A gear shaft in a robot joint is pushed endwise by a coil spring, so that its tapered teeth stay in mesh without play. The spring sits in a blind bore in the shaft's end, 8 mm across and 29 mm deep. It is 7.5 mm in outside diameter, 21 mm long as fitted, and gives 97 N. The shaft turns at up to 345 rpm; the cast-iron wall it pushes against stands still, 2 mm beyond the shaft's end in the middle position. The shaft floats 2 mm either way.

Design the piece between spring and wall. It works in gear oil and should outlast the bearings. 120 a year.

The piece turns with the shaft and rubs on still iron, so it is a plain pin of phosphor bronze, which runs well on iron in oil and wears before the casting does.

Its length follows from the stack: 29 + 2 − 21 = 10 mm. Between 6 and 10 mm of it stay in the bore over the whole float, so it can't cock. At 7.9 mm diameter it has 0.1 mm of play in the bore and slides freely as the shaft shifts.

Both ends have 0.5 mm chamfers, so either end can go in first. The remaining 6.9 mm face carries 97 N / 37 mm² = 2.6 N/mm² at a rim speed of 0.12 m/s, which is light duty for oiled bronze. It is turned and parted off bar.

The model, in OpenSCAD:

```openscad
// Main thrust pin.

$fn = 96;

bore = 8;
pin = 10;
edge = 0.5;

d = bore - 0.1;

// Half the section of a turned piece as (r, z), its outer corners chamfered.
module profile() {
    polygon([
        [0, 0],
        [d / 2 - edge, 0],
        [d / 2, edge],
        [d / 2, pin - edge],
        [d / 2 - edge, pin],
        [0, pin]
    ]);
}

rotate_extrude() profile();
```
